Design the piece that forms both the door side and the front wall of a floor-standing control cabinet.

Measure from the lower front corner of the side. The side is 1,023 mm long and 1,070 mm high; its upper rear corner slopes from (863, 1,070) to (1,023, 750). The opposite side's inner face is 454 mm from your outer face, and the front wall must meet it. A 2 mm roof strip closes the top, slope and rear, lying against your inner face.

The deck below has screw holes 63, 493 and 953 mm from the front and 20 mm in from your outer face, for M6 from underneath.

The door, about 7 kg, covers 531 to 1,011 mm from the front and 222 to 996 mm up, with a corner parallel to the slope and 12 mm inside it. Its foam seal presses on your outer face 12 to 20 mm inside the door's edge. The hinge has five M4 nuts 537.3 mm from the front, at heights 259, 434, 609, 784 and 959 mm. 300 a year, indoors.

Two walls in one piece mean one bent corner in place of a welded seam at the front. I use 2 mm DC01, which folds well at a 2 mm inside radius, laser cut and bent.

The front wall folds up 454 mm and ends on the inner face of the opposite side, ready for a corner weld. A 32 mm flange along the bottom rests on the deck. Its three Ø8 holes take M6 weld nuts, so the cabinet can be screwed down from underneath. The top, slope and rear edges stay flat for the roof's welds.

The door opening starts 22 mm inside the door's edge all round, 2 mm beyond the seal, so the foam always lands on metal. Its corners have a 6 mm radius.

Five Ø4.8 holes take the hinge's M4 screws. They are wider than a normal clearance hole because the row is 700 mm long and its pitch errors add up.

The model, in FreeCAD:

```python
"""Door side, as seen from inside the cabinet: x runs toward the front, y up and z inward from the outer face. The brief's lower front corner is at (263, 0, 0).
SIDE, the door's outline and the hinge's screws are given with x toward the rear, and flipped turns them round."""

import math
import FreeCAD as App
import Part
from FreeCAD import Vector

REAR_X = 760
SHEET, BEND_R, CABINET_X, CABINET_W, CABINET_H, ROOF_X, SLOPE_Z, HEM = 2, 2, -263, 456, 1070, 600, 750, 32
CABINET_SCREWS_X, CABINET_SCREW_Y, WELD_NUT_D = (-200, 230, 690), 208, 8
DOOR_X = 268
DOOR_Z = (222, 996)
DOOR_MARGIN = 12
DOOR_LAP = 22
HINGE_R = 3
HINGE_NUT_X = 9.5
HINGE_HOLE = 4.8  # ISO 273 coarse for M4, as the row is long
HINGE_L, HINGE_AT = DOOR_Z[1] - DOOR_Z[0] - 12, (DOOR_X - HINGE_R - 0.2, DOOR_Z[0] + 6)


def grid(dx, dy, nx=2, ny=2):
    return [(dx * (i - (nx - 1) / 2), dy * (k - (ny - 1) / 2)) for i in range(nx) for k in range(ny)]


def plate(points):
    """A closed outline on z = 0, extruded to the thickness of the sheet."""
    outline = [Vector(x, y, 0) for x, y in points]
    return Part.Face(Part.makePolygon(outline + outline[:1])).extrude(Vector(0, 0, SHEET))


def plain_holes(spots, way, d, depth):
    return [Part.makeCylinder(d / 2, depth, spot, way) for spot in spots]


def inset(points, by):
    """A counter-clockwise outline with each edge moved in by its own amount."""
    lines = []
    for a, b, d in zip(points, points[1:] + points[:1], by):
        way = Vector(b[0] - a[0], b[1] - a[1], 0).normalize()
        lines.append((Vector(a[0], a[1], 0) + Vector(-way.y, way.x, 0) * d, way))
    out = []
    for (p, u), (q, v) in zip(lines[-1:] + lines[:-1], lines):
        corner = p + u * ((q - p).cross(v).z / u.cross(v).z)
        out.append((corner.x, corner.y))
    return out


def pan_flanges(outline, heights):
    """The flat of a folded panel, and for each flange the ends of its root and its outside height."""
    flat = inset(outline, [BEND_R + SHEET if h else 0 for h in heights])
    flanges = []
    for k, h in enumerate(heights):
        if h:
            a, b = Vector(*flat[k], 0), Vector(*flat[(k + 1) % len(flat)], 0)
            way = (b - a).normalize()
            start = a + way if heights[k - 1] else a
            end = b - way if heights[(k + 1) % len(flat)] else b
            flanges.append((start, end, h))
    return flat, flanges


def flange(a, b, h):
    """A bend and its upright wall, along the root from a to b."""
    out = BEND_R + SHEET
    way = (b - a).normalize()
    side = Vector(way.y, -way.x, 0)

    def at(u, z):
        return a + side * u + Vector(0, 0, z)

    def middle(r):
        return at(r * math.sqrt(0.5), out - r * math.sqrt(0.5))

    section = Part.Wire([
        Part.Arc(at(0, 0), middle(out), at(out, out)).toShape(),
        Part.makeLine(at(out, out), at(out, h)),
        Part.makeLine(at(out, h), at(BEND_R, h)) if BEND_R == SHEET else Part.makeLine(at(out, h), at(BEND_R, h)),
        Part.makeLine(at(BEND_R, h), at(BEND_R, out)),
        Part.Arc(at(BEND_R, out), middle(BEND_R), at(0, SHEET)).toShape(),
        Part.makeLine(at(0, SHEET), at(0, 0)),
    ])
    return Part.Face(section).extrude(b - a)


def pan(outline, heights, windows=(), holes=()):
    """A sheet on z = 0 whose flanges are folded up; windows are outlines with their corner radius, and holes are sets of cylinders."""
    flat, flanges = pan_flanges(outline, heights)
    panel = plate(flat).multiFuse([flange(a, b, h) for a, b, h in flanges]).removeSplitter()
    for window, radius in windows:
        opening = plate(window)
        upright = [e for e in opening.Edges if e.BoundBox.ZLength > SHEET / 2]
        panel = panel.cut(opening.makeFillet(radius, upright))
    for h in holes:
        panel = panel.cut(h)
    return panel


SIDE = [(CABINET_X, 0), (REAR_X, 0), (REAR_X, SLOPE_Z), (ROOF_X, CABINET_H), (CABINET_X, CABINET_H)]


def flipped(points):
    return [(-x, y) for x, y in points[::-1]]


def door_outline(margin=0):
    return inset(SIDE, [DOOR_Z[0] + margin, DOOR_MARGIN + margin, DOOR_MARGIN + margin, CABINET_H - DOOR_Z[1] + margin, DOOR_X - CABINET_X + margin])


def hem_holes(way):
    return plain_holes([Vector(way * x, 0, CABINET_W / 2 - CABINET_SCREW_Y) for x in CABINET_SCREWS_X], Vector(0, 1, 0), WELD_NUT_D, SHEET)


def hinge_screws(x=0, z=0):
    return [(x + HINGE_NUT_X, z + HINGE_L / 2 + dz) for _, dz in grid(0, 175, 1, 5)]


def door_side_pan():
    """The door side, folded round to make the front."""
    hinge_holes = plain_holes([Vector(x, y, 0) for x, y in flipped(hinge_screws(*HINGE_AT))], Vector(0, 0, 1), HINGE_HOLE, SHEET)
    return flipped(SIDE), [0, 0, 0, HEM, CABINET_W - SHEET], [(flipped(door_outline(DOOR_LAP)), 6)], [hem_holes(-1), hinge_holes]


result = pan(*door_side_pan())
Part.show(result)
```
